In a balanced robot arm, this part turns a hollow shaft's motion into the pull of a push rod. The shaft's 19.98 mm spigot is 12 mm long, and its 37 mm flange lies against the back, with four M3 screws at 14 mm radius, at 90°, 150°, 210° and 270°. The push rod's pivot lies 95 mm away at 180°: a 5 mm pin in two flanged 13 × 4 bearings. A counterweight arm is screwed to the back there, with four M2 screws on a 21 mm circle. A 3 mm pin enters the front face by 5 mm at 13.5 mm radius and must be stopped 60° either side of 0°. Peak torque is 1.2 N m. Its mass must be known, since the arm is balanced by weights. Four are needed a year, for indoor use.

The torque is small, and what counts is low and repeatable mass. The lever is printed flat in solid ABS, so its weight can be relied on, and the shaft's bore and the bearing seat are then reamed.

It is 12 mm thick, with a 37 mm boss at the shaft and a 28 mm boss at the push rod, joined by a 10 mm bar. The bar is narrowest 21 mm from the shaft. There 12.6 N × 74 mm bends it with 4.7 MPa, which is little for ABS.

The stop slot, 5.5 mm deep, lies in the front face on the side away from the push rod. The M3 inserts' holes are 7 mm deep from the back. Together that is more than the thickness, so slot and inserts have separate sectors of the boss.

The bearing seat is 12.95 mm, for a press fit.

CAD program (CadQuery, mm):

```python
"""Lever, with the shaft's axis on z. Its front face lies on z = 0 and its back on z = 12; the slot in the front face takes the 3 mm pin and stops it at both ends."""

import math
import cadquery as cq

LINK_BEARING = (5, 13, 4, 7.6)
BREAK = 0.3  # lead-in chamfer
PRESS_SMALL = 0.05
LINK_SEAT = LINK_BEARING[1] - PRESS_SMALL
DOWEL_D = 3
ELBOW_RANGE = (30, 150)
STOP_SLOT_W = 3.5
ELBOW_STOP_R = 13.5
ELBOW_SLOT_DEEP = 5.5
TAIL_L = 95
BOSS_D = 28
LINK_T = 12
BAR_W = 10
BLEND = 5
LEVER_SHAFT_HEAD_D = 20
LEVER_BOSS_D = 37
LEVER_PCD = 28
LEVER_SCREW_ANGLES = (90, 150, 210, 270)
LEVER_ARM_PCD = 21
INSERT = {2: (3, 4), 3: (4, 5)}


def sin(degrees):
    return math.sin(math.radians(degrees))


def cos(degrees):
    return math.cos(math.radians(degrees))


def bolt_circle(pcd, count=4, start=45):
    return [(pcd / 2 * cos(start + k * 360 / count), pcd / 2 * sin(start + k * 360 / count)) for k in range(count)]


def on_circle(r, *angles):
    return [(r * cos(angle), r * sin(angle)) for angle in angles]


def stop_reach(r, limits):
    """The angle from the middle of a stop's slot to the centres of its round ends, which the pin meets at the ends of that range."""
    return (limits[1] - limits[0]) / 2 - math.degrees((STOP_SLOT_W - DOWEL_D) / 2 / r)


def stop_slot(r, limits, middle=0):
    reach = stop_reach(r, limits)
    low, high = middle - reach, middle + reach
    half = STOP_SLOT_W / 2
    outer = on_circle(r + half, low, middle, high)
    inner = on_circle(r - half, high, middle, low)
    high_tip = (r * cos(high) - half * sin(high), r * sin(high) + half * cos(high))
    low_tip = (r * cos(low) + half * sin(low), r * sin(low) - half * cos(low))
    return (
        cq.Workplane("XY")
        .moveTo(*outer[0])
        .threePointArc(outer[1], outer[2])
        .threePointArc(high_tip, inner[0])
        .threePointArc(inner[1], inner[2])
        .threePointArc(low_tip, outer[0])
        .close()
    )


def blend_ends(d, width):
    """Where a blend leaves the bar and where it meets the boss, as distances from the boss's centre."""
    y = width / 2 + BLEND
    x = math.sqrt((d / 2 + BLEND) ** 2 - y**2)
    k = d / 2 / (d / 2 + BLEND)
    return x, x * k, y * k


def link_outline(bosses, width):
    """Two round bosses (x, diameter) in a row, blended into one bar."""
    (x0, d0), (x1, d1) = bosses
    bar0, bx0, by0 = blend_ends(d0, width)
    bar1, bx1, by1 = blend_ends(d1, width)
    return (
        cq.Workplane("XY")
        .moveTo(x0 + bar0, width / 2)
        .lineTo(x1 - bar1, width / 2)
        .tangentArcPoint((x1 - bx1, by1), relative=False)
        .threePointArc((x1 + d1 / 2, 0), (x1 - bx1, -by1))
        .tangentArcPoint((x1 - bar1, -width / 2), relative=False)
        .lineTo(x0 + bar0, -width / 2)
        .tangentArcPoint((x0 + bx0, -by0), relative=False)
        .threePointArc((x0 - d0 / 2, 0), (x0 + bx0, by0))
        .tangentArcPoint((x0 + bar0, width / 2), relative=False)
        .close()
    )


LEVER_SCREWS = on_circle(LEVER_PCD / 2, *LEVER_SCREW_ANGLES)

lever = (
    link_outline([(-TAIL_L, BOSS_D), (0, LEVER_BOSS_D)], BAR_W)
    .moveTo(0, 0)
    .circle(LEVER_SHAFT_HEAD_D / 2)
    .moveTo(-TAIL_L, 0)
    .circle(LINK_SEAT / 2)
    .extrude(LINK_T)
    .faces("<Z or >Z")
    .edges()
    .chamfer(BREAK)
)
lever = lever.cut(stop_slot(ELBOW_STOP_R, ELBOW_RANGE).extrude(ELBOW_SLOT_DEEP))
lever = (
    lever.faces(">Z")
    .workplane(origin=(0, 0, 0))
    .pushPoints(LEVER_SCREWS)
    .hole(INSERT[3][0], INSERT[3][1] + 2)
    .faces(">Z")
    .workplane(origin=(-TAIL_L, 0, 0))
    .pushPoints(bolt_circle(LEVER_ARM_PCD))
    .hole(INSERT[2][0], INSERT[2][1] + 2)
)

result = lever
```
